A welder tightens the chuck of a positioner by pulling on levers that stick out below its rim. This is one of four equal levers. Radii are from the chuck's axis, heights above the table.

- It sits under the chuck's scroll, whose underside is at 23 mm. There a radial slot, 30.3 mm wide and 2 mm deep, runs from 175 to 228 mm radius, with M8 threads at 201 and 219 mm.
- A retaining ring at the same height reaches 188 mm radius.
- The chuck's rim has 250 mm radius and its lower edge is at 33 mm.
- The levers turn with the table past a fixed post, whose near side is at 364 mm. Leave 25 mm there for a finger.
- Load: 220 N by hand at the outer end, sideways or downward.
- Held in gloves, among hot spatter.
- 1,200 a year.

The post sets the length: 364 − 25 = 339 mm radius. The lever begins at 190 mm, 2 mm outside the retaining ring, and so is 149 mm long. Beyond the chuck's rim 89 mm are left to hold.

A flat bar 30 mm wide and 8 mm thick, laser-cut, needs no further shaping. It fits the scroll's slot with 0.3 mm of play. The slot's walls take the turning force, and two M8 screws through 9 mm holes hold the bar in. Its top lies at 25 mm, 8 mm below the rim. The outer corners are rounded to 14 mm for the hand.

Pressing down is the worst case. At the outer hole 21 mm of width is left, so 220 N × 120 mm / (21 × 8² / 6) = 118 MPa. S355 bears three times that, which leaves something for a kick or a knock with heavy work.

The part in build123d (millimetres):

```python
"""Chuck lever. x = 0 is its inner end, 190 mm from the chuck's axis; z = 0 is its underside, 17 mm above the table."""

from build123d import *

CLEAR = {3: 3.4, 4: 4.5, 5: 5.5, 6: 6.6, 8: 9, 10: 11, 12: 13.5}
LEVER_W = 30
LEVER_T = 8
LEVER_R = 14
LEVER_TO = 339
LEVER_FROM = 190
LEVER_SCREW_RS = (201, 219)


def circles(plane, d, spots=((0, 0),), bore=0):
    with BuildSketch(plane) as sketch:
        with Locations(*spots):
            Circle(d / 2)
            if bore:
                Circle(bore / 2, mode=Mode.SUBTRACT)
    return sketch.sketch


def cut(sketch, depth, both=False):
    extrude(sketch, amount=depth, both=both, mode=Mode.SUBTRACT)


def drill(plane, d, depth, spots=((0, 0),), both=False):
    cut(circles(plane, d, spots), depth, both)


length = LEVER_TO - LEVER_FROM
with BuildPart() as lever:
    with BuildSketch() as blank:
        Rectangle(length, LEVER_W, align=(Align.MIN, Align.CENTER))
        fillet(blank.vertices().group_by(Axis.X)[-1], LEVER_R)
    extrude(amount=LEVER_T)
    drill(Plane.XY, CLEAR[8], LEVER_T, [(r - LEVER_FROM, 0) for r in LEVER_SCREW_RS])

result = lever.part
```
